- The front half of a toy robot's right arm: upper arm, bent forearm and fist in one. A rear half closes it.
- Datum: the middle of the shoulder's face, on the seam. The arm's axis lies in the seam and points outward, 30 degrees below level.
- Shoulder, inward along the axis: a bearing 14.75 mm across from 0 to 3.2, a pocket 18.3 wide to 8.4, then a second bearing like the first to 12. The torso closes round them from front and rear.
- The arm swings 110 degrees forward and 92 back by hand, and is held by the friction of an O-ring, 12 × 1.5 mm.
- Two 2.3 mm tapping screws come through the rear half, 7.6 out and 10.2 down, and 19 out and 54.2 down. They enter 5.4 mm past the seam. Round each, the rear half has a recess 4.75 across and 1 deep.
- Abuse: 33.5 N on this half, along the axis, or outward at the fist, 79 below the datum.
- 100,000 a year.

A sculpted half shell with bearings and bosses in one piece calls for moulding. ABS with walls of about 1.6 mm keeps the arm light enough for the ring to hold it up.

This half carries half of the shoulder's stub, 14.45 mm across with an 8 mm hollow. A flange 17.35 mm across sits in the pocket and keeps the arm on.

The pull at the fist bends the half stub with 33.5 × 79 = 2,650 N mm, or about 20 MPa, against some 45 for ABS. The ring's groove would raise that to 36 MPa in the outer bearing. It is therefore in the inner one, where little bending is left. The groove leaves the 1.5 mm cord 1.25 mm of room, a squeeze of 17 per cent.

Both screw bosses are 4.6 mm across, and each ends in a 1 mm spigot that locates the rear half. Guard, cuff and knuckles are raised panels.

The model, in CadQuery:

```python
"""Right arm front.

Drawn as the left arm's and mirrored at the end. In the result X runs inward, Y up and Z forward from the seam.
The origin is on the floor below the robot's middle, and the datum, the middle of the shoulder's face, lies at (-48, 154.6, 0).
"""

import math
import cadquery as cq

WALL = 1.6
DRAFT = 1.5
BORE_DRAFT = 0.6
PLAY = 0.15  # a side, between mouldings that move on each other
LINE_W, LINE_DEPTH = 0.8, 0.4
PILOT_D, BOSS_D = 1.8, 4.6
SPIGOT_H = 1.0
RING_CORD, RING_GROOVE_W = 1.5, 2.0  # friction O-rings
SHOULDER, SHOULDER_TILT = (48, 154.6), 30  # the middle of the collar's face, and how far the axis dips
SHOULDER_RING_BORE, STUB_L, STUB_CORE_D, FLANGE_T = 12, 12, 8, 2
COLLAR_SEAT_L, TAIL_SEAT_L = 3.2, 3.6  # the stub's two bearings; the ring lies in the inner one, where the stub is bent least
COLLAR_D, COLLAR_L = 19.4, 8

# A form is its rows (height, from x, to x, depth in front, depth behind) and how full its section is.
UPPER_ARM = ([(122, 49, 68, 12.6, 12.6), (129, 48, 68, 11.2, 12), (136, 47.6, 66.8, 9.4, 11), (143, 47, 63.4, 8.6, 10.2), (149, 45, 62.8, 9, 9.4),
              (154, 44, 62.4, 9.2, 9.2), (158.4, 44.6, 60.8, 7.8, 7.8), (161.6, 47, 58, 4.8, 4.8), (162.8, 50.6, 54.6, 1.8, 1.8)], 2.1)
FOREARM = ([(90, 53, 86.4, 17.6, 17.6), (98, 51, 86.6, 18.2, 18.4), (106, 49, 85.6, 18.2, 18.8), (115, 47.2, 82.6, 17.2, 19), (124, 46.6, 78.4, 14.8, 18.4),
            (133, 46.8, 73, 11.6, 15.8), (140, 48.2, 68.6, 9, 13), (149, 52, 64.6, 5.6, 9.4)], 2.15)
FOREARM_TOP = [(40, 140), (48.6, 140), (49, 134.5), (54, 129, 3.4), (63.4, 129, 4), (64.4, 136.6), (62, 147.4), (95, 147.4)]
CUFF_H, CUFF_W, CUFF_Z, CUFF_TILT, CUFF_X = 1.3, 7.6, 96.8, 9, 69  # its lower edge passes (CUFF_X, CUFF_Z)
GUARD = [(70, 102), (66.4, 111), (67.6, 118.6), (72.4, 120.2), (73, 124), (70.4, 129), (71.4, 134.8), (92, 134.8), (92, 123), (79.6, 123, 2), (77.4, 117, 3), (77.8, 102)]
ELBOW_PLATE = [(48.4, 133.4), (57, 135), (65.6, 139.6), (66, 127), (50, 127)]
HAND = ([(66, 74, 77.6, 3, 3), (67.6, 72, 81.4, 8, 8), (72, 71.2, 85, 12, 12), (79, 71.6, 87.4, 14.4, 14.2), (85, 67, 87.6, 15.2, 15),
         (91, 57.6, 86.6, 15.2, 15), (96, 56.6, 85.4, 15, 14.8), (103, 56.6, 83, 14.6, 14.4)], 2.7)
THUMB = ([(74, 65, 68, 8, 1.8), (75.6, 62.6, 69, 13.5, 2.6), (80, 59, 69.2, 16.4, 3.2), (86, 56.6, 69.4, 17.4, 3.8), (92, 56.2, 70, 16.8, 5),
          (100, 57.4, 72, 14, 6)], 2.7)
THUMB_LINE = [(55, 83), (70, 84.6)]
THUMB_ROOM = ([(76.4, 64.6, 66.8, 7), (78, 62.6, 67.2, 12), (81, 60.4, 67.5, 14.6), (86, 58.4, 67.7, 15.6), (92, 58, 68.4, 15), (100, 59.4, 70, 12)], 2.5)
HAND_BAR = [(81, 85, 1.4), (80.4, 90, 1.4), (93, 92.4), (93, 87.2)]
KNUCKLES = [(0.5, [(68, 74.6), (92, 77.6), (92, 90), (77, 88), (68, 81.6)]),
            (1.0, [(64, 98), (66.4, 92.6), (72, 87.4), (73.6, 80.8, 1.5), (93, 82.6), (93, 101), (70, 100)])]  # (height, outline)
ARM_SCREWS = [(55.6, 144.4), (67, 100.4)]


def lean(degrees):
    return math.tan(math.radians(degrees))


def running(steps):
    """The running total of the steps, from 0."""
    totals = [0]
    for step in steps:
        totals.append(totals[-1] + step)
    return totals


def step_at(totals, s):
    """Which step of a running total s falls in."""
    return sum(t <= s for t in totals) - 1


def evenly(rows, count):
    """Rows at even steps, on curves that pass through the given ones and never overshoot them."""
    steps = [math.hypot(b[0] - a[0], max(abs(q - p) for p, q in zip(a[1:], b[1:]))) for a, b in zip(rows, rows[1:])]
    rates = [[(q - p) / h for p, q in zip(a, b)] for a, b, h in zip(rows, rows[1:], steps)]
    slopes = [rates[0], *([2 * p * q / (p + q) if p * q > 0 else 0 for p, q in zip(a, b)] for a, b in zip(rates, rates[1:])), rates[-1]]
    starts, out = running(steps), []
    for i in range(count):
        s = starts[-1] * i / (count - 1)
        k = min(step_at(starts, s), len(steps) - 1)
        t, h = (s - starts[k]) / steps[k], steps[k]
        out.append([(1 + 2 * t) * (1 - t) ** 2 * a + t * (1 - t) ** 2 * h * p + t * t * (3 - 2 * t) * b + t * t * (t - 1) * h * q
                    for a, b, p, q in zip(rows[k], rows[k + 1], slopes[k], slopes[k + 1])])
    return out


def arch(place, a, b, depth, full, spans):
    """Points over a superellipse from a to b, which leans in from the parting for draft."""
    fine, half, power = [], (b - a) / 2, 2 / full
    for k in range(201):
        across, rise = -math.cos(k * math.pi / 200), (math.sin(k * math.pi / 200) * (k < 200)) ** power
        reach = half - min(lean(2) * depth, half / 2) * rise
        fine.append(cq.Vector(a + half + reach * math.copysign(abs(across) ** power, across), place, depth * rise))
    run = running(math.hypot((q.x - p.x) / half, (q.z - p.z) / depth) for p, q in zip(fine, fine[1:]))
    out = [fine[0]]
    for k in range(1, spans):
        s = run[-1] * k / spans
        i = step_at(run, s)
        out.append(fine[i] + (fine[i + 1] - fine[i]) * ((s - run[i]) / (run[i + 1] - run[i])))
    return [*out, fine[-1]]


def body(form, grow=0.0, count=14, spans=10):
    """The front half of a sculpted form, standing on the parting plane; grow moves its surface out, or in for the room."""
    rows, full = form
    grid = [arch(*r[:4], full, spans) for r in evenly(rows, count)]
    up, sections = cq.Vector(0, 0, 1), []
    for i, row in enumerate(grid):
        points, outs = [], []
        for j, p in enumerate(row):
            if j in (0, spans):
                over = cq.Vector(0, 0, 1 if j == 0 else -1)
            else:
                over = (row[j + 1] - p).normalized() + (p - row[j - 1]).normalized()
            outs.append(over.cross(grid[min(i + 1, count - 1)][j] - grid[max(i - 1, 0)][j]).normalized())
            points.append(p + outs[-1] * grow)
        if i in (0, count - 1):
            level = sum(q.y for q in points) / len(points)
            points = [cq.Vector(p.x, level, p.z) for p in points]
            outs = [cq.Vector(o.x, 0, 0) for o in outs]
        ways = [(up - outs[0] * lean(2)) * (points[1] - points[0]).Length, (outs[-1] * lean(2) - up) * (points[-1] - points[-2]).Length]
        curve = cq.Edge.makeSpline(points, ways, parameters=list(range(spans + 1)), scale=False)
        sections.append(cq.Wire.assembleEdges([curve]))
    surface = next(f for f in cq.Solid.makeLoft(sections).Faces() if f.geomType() == "BSPLINE")
    edges = sorted(surface.Edges(), key=lambda e: e.positionAt(0.5).z)
    chords = [cq.Edge.makeLine(e.startPoint(), e.endPoint()) for e in edges[2:]]
    loops = [[*edges[:2], *chords], *([e, c] for e, c in zip(edges[2:], chords))]
    flats = [cq.Face.makeFromWires(cq.Wire.assembleEdges(loop)) for loop in loops]
    return cq.Solid.makeSolid(cq.Shell.makeShell([surface, *flats])).fix()


def inset(outline, by):
    """The outline moved inward. A third number at a corner is how far back from it the corner is rounded."""
    corners = [cq.Vector(p[0], p[1]) for p in outline]
    turn = math.copysign(1, sum(a.x * b.y - b.x * a.y for a, b in zip(corners, corners[1:] + corners[:1])))
    out = []
    for k, p in enumerate(corners):
        a, b = (cq.Vector(-d.y, d.x).normalized() * turn for d in (p - corners[k - 1], corners[(k + 1) % len(corners)] - p))
        q = p + (a + b) * (by / (1 + a.dot(b)))
        out.append((q.x, q.y, *outline[k][2:]))
    return out


def sides_of(outline, z):
    corners, edges, ends = [cq.Vector(p[0], p[1], z) for p in outline], [], []
    backs = [p[2] if len(p) > 2 else 0 for p in outline]
    for k, p in enumerate(corners):
        sides = [(corners[n] - p, backs[n]) for n in (k - 1, (k + 1) % len(corners))]
        ends.append([p + d * min(backs[k] / d.Length, 0.96 * backs[k] / (backs[k] + other or 1)) for d, other in sides])
    for k, p in enumerate(corners):
        if len(outline[k]) > 2:
            edges.append(cq.Edge.makeBezier([ends[k][0], p, ends[k][1]]))
        edges.append(cq.Edge.makeLine(ends[k][1], ends[(k + 1) % len(corners)][0]))
    return edges


def wire(outline, z):
    return cq.Wire.assembleEdges(sides_of(outline, z))


def prism(outline, z0, z1, draft=DRAFT):
    """An outline drawn from z0 to z1, true to size at the parting. Positive draft narrows it upward."""
    return cq.Solid.makeLoft([wire(inset(outline, z * lean(draft)), z) for z in (z0, z1)], True)


def strip(line, width):
    """The outline of a band along a line."""
    sides, points = ([], []), [cq.Vector(*p) for p in line]
    for k, p in enumerate(points):
        ways = [d.normalized() for d in (p - points[max(k - 1, 0)], points[min(k + 1, len(points) - 1)] - p) if d.Length]
        a, b = (cq.Vector(-d.y, d.x) for d in (ways[0], ways[-1]))
        for edge, s in zip(sides, (1, -1)):
            edge.append((p + (a + b) * (s * width / 2 / (1 + a.dot(b)))).toTuple()[:2])
    return sides[0] + sides[1][::-1]


def peg(at, d, z0, z1, draft=BORE_DRAFT):
    """A round pin, d across at z0. Positive draft narrows it toward z1."""
    h = abs(z1 - z0)
    return cq.Solid.makeCone(d / 2, d / 2 - h * lean(draft), h, cq.Vector(*at, z0), cq.Vector(0, 0, math.copysign(1, z1 - z0)))


def turned(profile, at, angle):
    """Half a body of revolution about a line in the parting plane; profile is (distance along the line, radius)."""
    points = [(profile[0][0], 0)] * bool(profile[0][1]) + list(profile) + [(profile[-1][0], 0)] * bool(profile[-1][1])
    face = cq.Face.makeFromWires(wire([(*along(at, angle, *p[:2]), *p[2:]) for p in points], 0))
    return cq.Solid.revolve(face, 180, cq.Vector(*at, 0), cq.Vector(*along(at, angle, 1, 0), 0))


def along(at, angle, ahead, aside):
    c, s = math.cos(math.radians(angle)), math.sin(math.radians(angle))
    return at[0] + ahead * c - aside * s, at[1] + ahead * s + aside * c


def within(solid, outline):
    """What lies inside the outline, with draft on the cut faces."""
    return solid.intersect(prism(outline, -2, 41))


def relief(form, height, outline):
    """A raised panel that follows a form."""
    return within(body(form, height), outline)


def engraving(form, level, outline):
    """What is cut away to sink the outline down to that level above a form."""
    return prism(outline, 0.5, 40, 0).cut(body(form, level))


def bevelled(form, outline, lower, upper):
    """An outline drawn through a form, with sides that slope between two rings; each is (how far inside the outline, how far above the form)."""
    slope, rings = math.copysign(0.3, upper[0] - lower[0]), [[], [], [], []]
    under, over = body(form, lower[1]), body(form, upper[1])
    for edges in zip(*(sides_of(inset(outline, by), 0) for by in (lower[0] - slope, lower[0], upper[0], upper[0] + slope))):
        count, rows = max(round(edges[1].Length() / 1.5), 3), []
        for k in range(count + 1):
            foot, low, high, top = (edge.positionAt(k / count) for edge in edges)
            low, high = (p + cq.Vector(0, 0, depth_at(solid, (p.x, p.y))) for p, solid in ((low, under), (high, over)))
            past = (high - low) * min(0.4, 0.2 / abs(upper[0] - lower[0]))
            rows.append((foot + cq.Vector(0, 0, -9), low - past, high + past, top + cq.Vector(0, 0, 44)))
        for ring, points in zip(rings, zip(*rows)):
            ring.append(cq.Edge.makeSpline(list(points), parameters=list(range(count + 1))))
    sides = [cq.Face.makeRuledSurface(a, b) for below, above in zip(rings, rings[1:]) for a, b in zip(below, above)]
    ends = [cq.Face.makeFromWires(cq.Wire.assembleEdges(ring)) for ring in (rings[0], rings[-1])]
    return cq.Solid.makeSolid(cq.Shell.makeShell([*sides, *ends])).fix()


def panel(form, height, outline, on=0.0, run=None):
    """A raised panel with bevelled edges, which stands on the form or on a level above it."""
    return body(form, height).intersect(bevelled(form, outline, (0, on), (run or height - on, height)))


def depth_at(solid, at):
    """How high a solid stands there; beside it, a place below the parting."""
    inside = cq.Edge.makeLine(cq.Vector(*at, -5), cq.Vector(*at, 60)).intersect(solid)
    return max((v.Z for v in inside.Vertices()), default=-2)


def journal(ring_bore, length, start=0.0):
    """A stub that turns in a split bore of that length, with a groove for its friction ring: profile and bore."""
    root, bore = ring_bore / 2 + RING_CORD / 12, ring_bore / 2 + RING_CORD * 11 / 12
    r, a, b = bore - PLAY, start + (length - RING_GROOVE_W) / 2, start + (length + RING_GROOVE_W) / 2
    return [(a, r), (a + 0.03, root), (b - 0.03, root), (b, r)], bore


def flange(bore, length):
    """The profile of the flange that keeps a stub in a bore of that length."""
    end = length + PLAY
    return [(end, bore - PLAY), (end + 0.03, bore + 1.3), (end + FLANGE_T - 0.3, bore + 1.3), (end + FLANGE_T, bore + 1)]


def collar(ahead, aside):
    """A place measured from the middle of the collar's face: out along the shoulder's axis, and up across it."""
    return along(SHOULDER, -SHOULDER_TILT, ahead, aside)


def cuff_edge(lift):
    return [(x, CUFF_Z + lift + (x - CUFF_X) * lean(CUFF_TILT)) for x in (95, 40)]


def beyond_collar(gap):
    return [collar(gap, 16), collar(gap, -45), collar(50, -45), collar(50, 16)]


def stub():
    """The collar, and behind it the plain outer journal, the flange and the grooved tail."""
    groove, bore = journal(SHOULDER_RING_BORE, TAIL_SEAT_L, STUB_L - TAIL_SEAT_L)
    r, keeper = bore - PLAY, flange(bore, COLLAR_SEAT_L)
    return turned([(-COLLAR_L, COLLAR_D / 2 - 3.6), (-COLLAR_L / 3, COLLAR_D / 2 - 0.7, 2), (-PLAY - 0.25, COLLAR_D / 2), (-PLAY - 0.1, r, 0.2), *keeper, (keeper[-1][0] + 0.05, r),
                   *groove, (STUB_L + 0.1, r), (STUB_L + 0.4, r - 0.4), (STUB_L + 0.55, 0)], SHOULDER, 180 - SHOULDER_TILT)


def arm_skin():
    hand = cq.Workplane(obj=body(HAND))
    for height, outline in KNUCKLES:
        hand = hand.union(panel(HAND, height, outline, run=0.7))
    hand = (
        hand
        .union(panel(HAND, KNUCKLES[-1][0] + 0.5, HAND_BAR, on=KNUCKLES[-1][0]))
        .union(body(THUMB).cut(engraving(THUMB, -LINE_DEPTH, strip(THUMB_LINE, LINE_W))))
    )
    return (
        cq.Workplane(obj=within(body(FOREARM), FOREARM_TOP + cuff_edge(0.6)))
        .union(relief(FOREARM, -0.5, ELBOW_PLATE))
        .union(panel(FOREARM, 0.9, GUARD))
        .union(relief(FOREARM, CUFF_H, cuff_edge(0) + cuff_edge(CUFF_W)[::-1]))
        .union(within(body(UPPER_ARM), beyond_collar(PLAY)))
        .union(stub())
        .union(hand)
    )


def arm_room():
    return (
        cq.Workplane(obj=within(body(FOREARM, -WALL), inset(FOREARM_TOP + cuff_edge(0.6), WALL)))
        .union(within(body(UPPER_ARM, -WALL), beyond_collar(PLAY + WALL)))
        .union(body(HAND, -WALL + 0.2))
        .union(body(THUMB_ROOM))
    )


def make_left_arm_front():
    """The hollow skin, with pilot bosses that have a locating spigot."""
    skin, room = arm_skin(), arm_room()
    for at in ARM_SCREWS:
        room = room.cut(peg(at, BOSS_D, -1, 40, -BORE_DRAFT))
    shell = skin.cut(room)
    for at in ARM_SCREWS:
        shell = shell.union(peg(at, BOSS_D - 0.1, 0.2, -SPIGOT_H, DRAFT))
    shell = shell.cut(turned([(-2.6, STUB_CORE_D / 2), (STUB_L + 1, STUB_CORE_D / 2)], SHOULDER, 180 - SHOULDER_TILT))
    for at in ARM_SCREWS:
        deep = min(min(depth_at(skin.val(), along(at, a, 1.6, 0)) for a in (0, 90, 180, 270)) - 1.3, 15)
        shell = shell.cut(peg(at, PILOT_D + 0.05, -SPIGOT_H - 0.5, round(deep, 1)))
    return shell


result = make_left_arm_front().mirror("YZ")
```
